- One of two outer wire loops of a mixer whip; it sweeps the bowl's wall and floor.
- All positions are from the centre of the hub's top face, depths downward.
- Hub: two opposite 2.05 mm holes at 45° to the axis, running outward and down. The wire's end centres sit 11.5 mm from the axis, 19.9 mm deep, and the hub grips the last 9.7 mm. There its wall can be punched inward against the wire's outward side, over 1.5 mm, centred 5 mm from the end.
- The second outer loop, of 2 mm wire, crosses square to this one on the axis, its centre line 144 mm deep. This loop passes above it, yet must itself reach 144 to 146 mm.
- An inner loop's underside crosses the axis at 138 mm.
- Swept width: 105 to 135 mm.
- Load per leg: 3 N square to the loop, 59 mm out and 73 mm deep; 200 N pull at the hub.
- Dishwasher, food.
- Yearly need: 100,000.

The crossing sets the shape. A plain tip lying on the other wire would reach only 143 mm. I raise the middle of the tip by 1.5 mm in a small hump, so the wire rests on its neighbour while the tip on either side reaches 144.5 mm. The hump's centre-line radius is 4.5 mm, which leaves 3.5 mm inside, gentle enough for hard 2 mm wire.

The load acts 61 mm from the hub's mouth, so the stress is 3 × 61 / 0.785 = 233 MPa. Soft stainless would stay bent; hard-drawn 301 yields at about 1350 MPa.

From each end the wire runs straight at 45°, turns down at an 18 mm shoulder and sweeps in along a 105 mm flank to a 9 mm tip radius. It measures 120 mm across. Everything lies in one plane, for a programmed wire bender. A notch 0.2 mm deep in each end's outward side takes the punched metal, and a small chamfer leads the end into its hole.

The model, in CadQuery:

```python
"""Humped loop."""

import cadquery as cq
from math import acos, atan2, cos, degrees, dist, radians, sin

HEIGHT = 145
WIRE_D = 2
LEG_ANGLE = 45  # of the wires' legs and the skirt's cone, from the axis
NECK_D = 28
NECK_DEPTH = 19
SKIRT_D = 40.6  # over the sharp corner; the rounded rim is 39.5 across
HOLE_INSET = 2.4  # from the skirt's cone to the wire's axis
HOLE_DEPTH = 10
DIMPLE_AT = 5
NOTCH_L, NOTCH_DEPTH = 1.5, 0.2  # a square-shouldered notch in each wire end; the punch drives the hole's wall into it as a lug
END_CHAMFER = 0.2  # leads a wire into its hole
OUTER_W, SHOULDER_R, HUMP_H, HUMP_R = 118, 18, 1.5, 4.5
CROSS_DEPTH = HEIGHT - WIRE_D / 2
HUMPED = (CROSS_DEPTH - WIRE_D + HUMP_H, 105, 9, HUMP_H)  # the hump lies on the cross loop's tip
SIN, COS = sin(radians(LEG_ANGLE)), cos(radians(LEG_ANGLE))
RIM_DEPTH = NECK_DEPTH + (SKIRT_D - NECK_D) / 2 * COS / SIN
MOUTH = cq.Plane(
    origin=(SKIRT_D / 2 - HOLE_INSET * COS, 0, -RIM_DEPTH - HOLE_INSET * SIN),
    xDir=(COS, 0, SIN),
    normal=(SIN, 0, -COS),
)
END_R, _, END_Z = MOUTH.toWorldCoords((0, 0, -HOLE_DEPTH)).toTuple()


def outer_bends(depth, flank_r, tip_r, hump):
    """From a wire's end to the axis: the straight leg's length, and each bend as (radius, degrees inward)."""
    leg = (OUTER_W / 2 - SHOULDER_R * (1 - COS) - END_R) / SIN
    rise = acos(1 - hump / (tip_r + HUMP_R))
    shoulder = (OUTER_W / 2 - SHOULDER_R, END_Z - leg * COS - SHOULDER_R * SIN)
    tip = ((tip_r + HUMP_R) * sin(rise), tip_r - depth)
    # The flank is tangent to shoulder and tip, so their three centres form a triangle of known sides.
    a, b, c = flank_r - SHOULDER_R, flank_r - tip_r, dist(shoulder, tip)
    lean = degrees(atan2(shoulder[1] - tip[1], tip[0] - shoulder[0]) + acos((a * a + c * c - b * b) / (2 * a * c))) - 180
    flank = degrees(acos((a * a + b * b - c * c) / (2 * a * b)))
    bends = [(SHOULDER_R, LEG_ANGLE + lean), (flank_r, flank), (tip_r, 90 - lean - flank + degrees(rise))]
    return leg, bends + ([(HUMP_R, -degrees(rise))] if hump else [])


def loop(leg, bends):
    """One wire, bent in the XZ plane."""
    x, z = END_R + leg * SIN, END_Z - leg * COS
    heading = radians(LEG_ANGLE - 90)
    path = cq.Workplane("XZ").moveTo(END_R, END_Z).lineTo(x, z)
    for radius, angle in bends:
        turn = radians(angle)
        r = radius if angle > 0 else -radius
        middle, end = [
            (x + r * (sin(heading) - sin(h)), z + r * (cos(h) - cos(heading)))
            for h in (heading - turn / 2, heading - turn)
        ]
        path = path.threePointArc(middle, end)
        (x, z), heading = end, heading - turn

    notch = (
        cq.Workplane(MOUTH)
        .workplane(offset=-DIMPLE_AT)
        .center(WIRE_D / 2 - NOTCH_DEPTH, 0)
        .box(WIRE_D / 2, WIRE_D, NOTCH_L, centered=(False, True, True))
    )
    return (
        cq.Workplane(MOUTH)
        .workplane(offset=-HOLE_DEPTH)
        .circle(WIRE_D / 2)
        .sweep(path)
        .faces(">Z")
        .edges()
        .chamfer(END_CHAMFER)
        .cut(notch)
        .mirror("YZ", union=True)
    )


result = loop(*outer_bends(*HUMPED))
```
